- Strain relief for two cores of house wiring, earth and line out, where they enter a terminal block. It must grip both firmly, though the earth core may be thinner.
- The cores lie side by side on the flat floor of a plastic trough, 15 mm between centres. Line out is up to 11 mm across over its insulation; earth is up to 4 mm less.
- One M3 screw stands upright midway between them, fixed in earthed steel, and presses the part down. Datum: the screw's axis.
- Room: the trough's side wall is 13.5 mm from the axis on one side, and another clamp begins 18 mm away on the other. The wall with the cable entries is 7 mm up the trough.
- The part touches the insulation of a live core and must not cut it.
- Cupboard air, 40 °C. One per unit, 3,000 a year.

A bar held by one screw midway between the cores tilts until it presses on both, even with an earth core 4 mm thinner. It does not press them equally: once tilted, it meets the screw's flat 5.6 mm head at the edge on line out's side. That leaves levers of about 3 mm to line out and 11 mm to earth, so earth gets less than a quarter of the force. To be gripped firmly, a thinner earth core needs a sleeve under the bar that brings it up to line out's size, 2 mm thick in the wall where it is 4 mm thinner.

For round cores 11 and 7 mm across, 15 mm apart, the tilt is about 15°. The screw hole is therefore a slot, 4.2 mm along the bar and 3.4 mm across. In 4 mm of thickness it just allows that angle; a round 3.4 mm hole would jam before 6°.

The bar is 24 mm long. It reaches 4.5 mm past each core's centre and stays 1.5 mm from the trough wall. Its 10 mm width leaves 2 mm before the entries.

GPO-3, a glass-polyester laminate, is stiff and insulates, so no metal bar bridges the live core and the earthed screw. A flat outline at 3,000 a year needs no mould: it is routed from sheet, since a laser would leave charred edges that can conduct, and tumbling breaks the edges that touch the insulation.

CAD program (FreeCAD, mm):

```python
"""Rocking clamp. Rocks on its one screw, and so reaches a thinner earth core too, though it presses line out beside it harder."""

import FreeCAD as App
import Part
from FreeCAD import Vector

POLE_PITCH = 15
GRIP_W = 10
GRIP_T = 4
GRIP_END = 4.5
GRIP_SLOT = 4.2
TUNNEL_EDGE = 1
CLEAR = {3: 3.4, 4: 4.5, 5: 5.5, 8: 9}
cores = 2


def slot(x, length, width, height):
    """Upright slot along x, centred on x, from z = 0."""
    r = width / 2
    h = length / 2 - r
    wire = Part.Wire([
        Part.LineSegment(Vector(x - h, -r, 0), Vector(x + h, -r, 0)).toShape(),
        Part.Arc(Vector(x + h, -r, 0), Vector(x + h + r, 0, 0), Vector(x + h, r, 0)).toShape(),
        Part.LineSegment(Vector(x + h, r, 0), Vector(x - h, r, 0)).toShape(),
        Part.Arc(Vector(x - h, r, 0), Vector(x - h - r, 0, 0), Vector(x - h, -r, 0)).toShape(),
    ])
    return Part.Face(wire).extrude(Vector(0, 0, height))


length = (cores - 1) * POLE_PITCH + 2 * GRIP_END
clamp = Part.makeBox(length, GRIP_W, GRIP_T, Vector(-length / 2, -GRIP_W / 2, 0))
corners = [e for e in clamp.Edges if abs(e.CenterOfMass.z - GRIP_T / 2) < 1e-6]
clamp = clamp.makeFillet(TUNNEL_EDGE, corners)

for i in range(cores - 1):
    x = (i - (cores - 2) / 2) * POLE_PITCH
    clamp = clamp.cut(slot(x, GRIP_SLOT, CLEAR[3], GRIP_T))

result = clamp
Part.show(result)
```
